A gas tube carries the taps of a hob, and every push on a knob presses on it. This part holds the tube above the tray at one of two places.

- Datum: the top of a raised pad in the tray, on which the part stands; x = 0 is directly below the tube's axis. The pad is flat from x = 11 to 35, and the tray below the tube lies 4 mm lower.
- Tube: mild steel, 16 mm outside, axis at z = 20.5, running along y. It is round for only 10 mm to one side of the part's middle.
- Tray: one 4.5 mm hole at x = 23, y = 0. An M4 screw comes from below; the upper side is out of reach by then.
- Load: about 40 N down, on a line 19 mm from the tube's axis toward +x.
- The joint to the tube must never slip, or the knobs would tilt.
- 60,000 a year.

An angle of 2 mm DC01 steel does this with one bend. It comes off a progressive die, is welded to the tube and is then zinc plated, which settles the question of slip.

The upright touches the side of the tube at x = 8 and rises 5 mm past its axis, which leaves room for a weld. The foot runs to x = 31, so the push at x = 19 comes down within it and does not tip the bracket. The upright sees 40 N x 10 mm = 400 N·mm. At 16 mm wide and 2 thick its section modulus is 10.7 mm³, so the stress is below 40 MPa.

The width of 16 mm stays on the round part of the tube. A 5.4 mm hole takes a press-in M4 nut; its edge is 8 mm from the bend, so bending does not distort it.

The part in CadQuery (millimetres):

```python
"""Manifold bracket."""

from math import cos, radians, sin, tan
import cadquery as cq

SHEET = 0.8  # top and tray
CREST_Z = 54
MID_X = 31  # middle of the hob's pan supports, from the hob's own middle
DECK_L = 393
STEP_RUN = 6
FASCIA_SLOPE, FASCIA_X = 5, MID_X - DECK_L / 2 - STEP_RUN
KNOB_X = -207
PAD_H = 4
PAD_Z = PAD_H + SHEET
MANIFOLD_D = 16
TAP_DOWN = 24
TAP_BACK = 19
BRACKET_T, BRACKET_W, BRACKET_HOLE, BRACKET_FOOT, BRACKET_OVER, CLINCH_HOLE = 2, 16, 23, 31, 5, 5.4


def slope(degrees):
    return tan(radians(degrees))


KNOB_Z = CREST_Z - (FASCIA_X - KNOB_X) * slope(FASCIA_SLOPE)
MANIFOLD_Z = KNOB_Z - TAP_DOWN * cos(radians(FASCIA_SLOPE)) - TAP_BACK * sin(radians(FASCIA_SLOPE))

r, top = MANIFOLD_D / 2, MANIFOLD_Z - PAD_Z + BRACKET_OVER
bracket = (
    cq.Workplane("XZ")
    .polyline([(r, top), (r, 0), (BRACKET_FOOT, 0), (BRACKET_FOOT, BRACKET_T), (r + BRACKET_T, BRACKET_T), (r + BRACKET_T, top)])
    .close()
    .extrude(BRACKET_W / 2, both=True)
    .edges(cq.selectors.NearestToPointSelector((r, 0, 0)))
    .fillet(2 * BRACKET_T)
    .edges(cq.selectors.NearestToPointSelector((r + BRACKET_T, 0, BRACKET_T)))
    .fillet(BRACKET_T)
    .cut(cq.Workplane("XY").center(BRACKET_HOLE, 0).circle(CLINCH_HOLE / 2).extrude(5, both=True))
)

result = bracket
```
